We need 5,000 of these a year to close the rear of a servo motor to IP65 and hold its floating bearing, which carries about 510 N across the shaft. From the joint with the housing, counted rearward, the neighbours are: the housing's 165 H7 bore and eight M8 threads on a 186 circle, at 30 and 60 degrees in each quarter; a 30 x 62 x 16 bearing from -15 to 1, which slides as the shaft grows and must not creep round; behind it a wave washer, 61.6 x 52.3, that pushes with 120 N at a height of 2.8; and at 10 an encoder on two M3 screws on a 70 circle, under a cover with a 96 bore and four M4 screws on a 114 circle. The outline stays within 180 square and leaves the corners free for M12 cap heads on a 200 circle, and fitters must be able to get the joint open.

Housing spigot and bearing seat are turned in one chucking, because together they centre the rotor. The blank is A356 from a gravity die, with 1.2 of stock on those faces.

The seat is 62.02, so the ring slides, and an O-ring groove in it stops the ring from creeping. The washer's ledge lies at 3.8, which sets its height of 2.8. A hub 77 across carries the seat, and eight ribs join it to the rim over a wall of 5.

The cover's M4 threads are 9 deep, more than that wall, so four bosses thicken the ribs there and keep the holes blind; these lie outside the cover's O-ring, where a hole into the motor would leak. A collar 8 high centres the cover and bears that ring. Corner floors at radius 90.5 let an 18 mm bolt head pass with 0.5. Two notches, 10 wide and 2 deep, take a lever.

The part in build123d (millimetres):

```python
"""Rear shield."""

import math
from build123d import *

PAINT_DRAFT = 1.5  # degrees, on the outer walls of the castings
CORE_DRAFT = 3  # degrees, in their pockets
CAST_STOCK = 1.2  # a side, on faces of flange and shield that are turned
LEAD_IN = 0.5
SPIGOT_PLAY = 0.01
COVER_PLAY = 0.08  # on the diameter of the cover's spigot
FLOAT_PLAY = 0.02  # the rear bearing slides in its H7 seat
CORD_GROOVE_W = 2.8
CORD_GROOVE_H = 1.6
FRAME = 180
FLANGE_T = 18
FLANGE_DIAGONAL = 233
TIE_CIRCLE, TIE_ANGLES = 186, [quarter + a for quarter in (0, 90, 180, 270) for a in (30, 60)]
TIE_HOLE = 9
TIE_BORE = 14
SHIELD_SINK = 4.5
RIB_T = 5
FLANGE_RIBS = 8
SPIGOT_L, SPIGOT_IN_R, SPIGOT_GROOVE_AT = 9, 76.5, 3
HOUSING_L = 185
HOUSING_END = FLANGE_T + HOUSING_L
BORE_D = 165
REAR_OD = 62
REAR_W = 16
REAR_Z = 188
REAR_END = REAR_Z + REAR_W
WAVE_H = 2.8
SHIELD_T, SHIELD_RELIEF_AT, SHIELD_FLOOR_R = 10, 59, 90.5
SHIELD_WALL, SHIELD_HUB_R, SHIELD_HUB_L, SHIELD_HOLE = 5, 38.5, 17, 48
COVER_SEAT_D, COVER_SEAT_L, COVER_SEAT_IN_R = 96, 8, 43
BOSS_D, BOSS_H = 11, 4
CREEP_RING_AT = 11.5  # from the rear bearing's front face: an O-ring in the seat keeps the floating ring from creeping when it is hot
PRY_W, PRY_H, PRY_FLOOR = 10, 2, 85.5  # two notches in the joint face, to lever the shield off
COVER_CIRCLE = 114
COVER_SCREW_D = 4
COVER_THREAD = 9
JACK_ANGLES = (0, 180)  # two tapped ears, in which the cover's own screws jack it off its O-ring
SOCKET_SCREW_D = 3
TETHER_CIRCLE = 70
TETHER_THREAD = 7


def tan(degrees):
    return math.tan(math.radians(degrees))


def polar(r, degrees):
    return r * math.cos(math.radians(degrees)), r * math.sin(math.radians(degrees))


TIES = [polar(TIE_CIRCLE / 2, a) for a in TIE_ANGLES]
COVER_ANGLES = (45, 135, 225, 315)
COVER_HOLES, JACK_HOLES = ([polar(COVER_CIRCLE / 2, a) for a in angles] for angles in (COVER_ANGLES, JACK_ANGLES))
TETHER_HOLES = [polar(TETHER_CIRCLE / 2, a) for a in (0, 180)]
TAP_DRILL = {3: 2.5, 4: 3.3, 5: 4.2, 8: 6.8}
PITCH = {3: 0.5, 4: 0.7, 5: 0.8, 8: 1.25}
DRILL_POINT = 140


def outline(points, plane=Plane.XY):
    """A sketch through the corners (u, v) or (u, v, radius)."""
    with BuildSketch(plane) as sketch:
        with BuildLine():
            Polyline(*[p[:2] for p in points], close=True)
        make_face()
        for u, v, radius in (p for p in points if len(p) == 3):
            fillet(sketch.vertices().sort_by_distance((u, v, 0))[0], radius)
    return sketch.sketch


def half_section(points):
    """The same through (radius, z), to be revolved about Z."""
    return outline(points, Plane.XZ)


def drill_depth(size, thread):
    """The full diameter of a tap drill goes this deep."""
    return thread + 1.6 * PITCH[size]


def tapped_hole(size, thread):
    """A blind thread, from z = 0 down, with the rest of its drilled hole."""
    core, deep = TAP_DRILL[size] / 2, drill_depth(size, thread)
    with BuildPart() as hole:
        revolve(half_section([(0, 0), (size / 2, 0), (size / 2, -thread), (core, -thread), (core, -deep), (0, -deep - core / tan(DRILL_POINT / 2))]), Axis.Z)
    return hole.part


def spigot(d, length, foot, way, play=SPIGOT_PLAY):
    """(radius, z) along a spigot with its O-ring groove and lead-in, from its foot at z = foot toward way (1 or -1)."""
    r, root = (d - play) / 2, d / 2 - CORD_GROOVE_H
    steps = [(r, 0), (r, SPIGOT_GROOVE_AT), (root, SPIGOT_GROOVE_AT), (root, SPIGOT_GROOVE_AT + CORD_GROOVE_W), (r, SPIGOT_GROOVE_AT + CORD_GROOVE_W), (r, length - LEAD_IN), (r - LEAD_IN, length)]
    return [(radius, foot + way * z) for radius, z in steps]


def rib(inner, outer, floor, top):
    """A radial rib along X, with draft, standing from floor to top."""
    root = RIB_T / 2 + abs(top - floor) * tan(CORE_DRAFT) / 2
    tip = RIB_T - root
    with BuildPart() as web:
        extrude(outline([(-root, floor), (root, floor), (tip, top, 1), (-tip, top, 1)], Plane.YZ.offset(inner)), outer - inner, dir=(1, 0, 0))
    return web.part


def cross(width, relief, floor, inside_r):
    """The motor's outline: a square with four corner reliefs, whose floors lie on a circle."""
    with BuildSketch() as shape:
        Circle(floor)
        Rectangle(width, width, mode=Mode.INTERSECT)
        Rectangle(width, 2 * relief)
        Rectangle(2 * relief, width)
        fillet([v for v in shape.vertices() if abs(math.hypot(v.X, v.Y) - floor) < 1e-6 and min(abs(v.X), abs(v.Y)) > relief / 2], inside_r)
        fillet([v for v in shape.vertices() if math.hypot(v.X, v.Y) > floor + 10], 1.5)
    return shape.sketch


SPRING_SEAT = REAR_END + WAVE_H - HOUSING_END
REAR_SEAT_R = (REAR_OD + FLOAT_PLAY) / 2
SHIELD_BORES = [(REAR_SEAT_R + LEAD_IN, -SHIELD_HUB_L), (REAR_SEAT_R, -SHIELD_HUB_L + LEAD_IN), (REAR_SEAT_R, SPRING_SEAT), (SHIELD_HOLE / 2, SPRING_SEAT),
                (SHIELD_HOLE / 2, SHIELD_T - LEAD_IN), (SHIELD_HOLE / 2 + LEAD_IN, SHIELD_T)]
CREEP_Z = REAR_Z + CREEP_RING_AT - HOUSING_END
SHIELD_SPIGOT = spigot(BORE_D, SPIGOT_L, 0, -1)
COVER_SPIGOT = spigot(COVER_SEAT_D, COVER_SEAT_L, SHIELD_T, 1, COVER_PLAY)


def rear_shield_casting():
    """The shield as it leaves its die, parted at the joint face."""
    s, lean = CAST_STOCK, tan(CORE_DRAFT)
    back, rim, hub, collar, floor = SHIELD_T + s, -SPIGOT_L - s, -SHIELD_HUB_L, SHIELD_T + COVER_SEAT_L + s, SHIELD_T - SHIELD_WALL
    with BuildPart() as casting:
        extrude(cross(FRAME, SHIELD_RELIEF_AT, SHIELD_FLOOR_R, 3).moved(Pos(0, 0, -s)), back + s, taper=PAINT_DRAFT)
        revolve(half_section([(0, hub), (SHIELD_HUB_R + 1, hub), (SHIELD_HUB_R + 1, rim), (BORE_D / 2 + s, rim), (BORE_D / 2 + s + 0.5, -s, 2), (BORE_D / 2 + s + 4, -s),
                              (BORE_D / 2 + s + 4, back), (COVER_SEAT_D / 2 + s + 0.5, back, 2), (COVER_SEAT_D / 2 + s, collar), (0, collar)]), Axis.Z)
        revolve(half_section([(SHIELD_HUB_R, hub), (SHIELD_HUB_R + (floor - hub) * lean, floor, 3), (SPIGOT_IN_R - (floor - rim) * lean, floor, 3),
                              (SPIGOT_IN_R, rim), (SPIGOT_IN_R, hub - 1), (SHIELD_HUB_R, hub - 1)]), Axis.Z, mode=Mode.SUBTRACT)
        with PolarLocations(0, FLANGE_RIBS):
            add(rib(SHIELD_HUB_R - 2, SPIGOT_IN_R + 2, floor + 1, -2))
        with BuildSketch(Plane.XY.offset(-BOSS_H)):
            with Locations(COVER_HOLES):
                Circle(BOSS_D / 2)
        extrude(amount=BOSS_H + floor + 1, taper=-CORE_DRAFT)
        seat, hole = REAR_OD / 2 - s, SHIELD_HOLE / 2 - s
        revolve(half_section([(0, hub), (seat, hub), (seat - 0.6, SPRING_SEAT - s, 1), (hole - 0.4, SPRING_SEAT - s), (hole, back),
                              (COVER_SEAT_IN_R - s - 0.5, back, 1), (COVER_SEAT_IN_R - s, collar), (0, collar)]), Axis.Z, mode=Mode.SUBTRACT)
    return casting.part


far, collar = FLANGE_DIAGONAL, SHIELD_T + COVER_SEAT_L
with BuildPart() as shield:
    add(rear_shield_casting())
    revolve(half_section([(far, 0), *SHIELD_SPIGOT, (SPIGOT_IN_R - 2, -SPIGOT_L), (SPIGOT_IN_R - 2, -far), (far, -far)]), Axis.Z, mode=Mode.SUBTRACT)
    revolve(half_section([(0, -SHIELD_HUB_L), *SHIELD_BORES, (COVER_SEAT_IN_R, SHIELD_T), (COVER_SEAT_IN_R, collar), *COVER_SPIGOT[::-1], (far, SHIELD_T), (far, far), (0, far)]), Axis.Z, mode=Mode.SUBTRACT)
    with Locations((0, 0, CREEP_Z)):
        Cylinder(REAR_SEAT_R + CORD_GROOVE_H, CORD_GROOVE_W, mode=Mode.SUBTRACT)
    with Locations([(x, y, SHIELD_T) for x, y in TIES]):
        CounterBoreHole(TIE_HOLE / 2, TIE_BORE / 2, SHIELD_SINK, SHIELD_T + 1)
    with Locations([(x, y, SHIELD_T) for x, y in COVER_HOLES]):
        add(tapped_hole(COVER_SCREW_D, COVER_THREAD), mode=Mode.SUBTRACT)
    with Locations([(x, y, SHIELD_T) for x, y in TETHER_HOLES]):
        add(tapped_hole(SOCKET_SCREW_D, TETHER_THREAD), mode=Mode.SUBTRACT)
    with BuildSketch():
        with PolarLocations(PRY_FLOOR + PRY_W, 2, 90):
            SlotOverall(2 * PRY_W, PRY_W)
    extrude(amount=PRY_H, mode=Mode.SUBTRACT)

result = shield.part
```
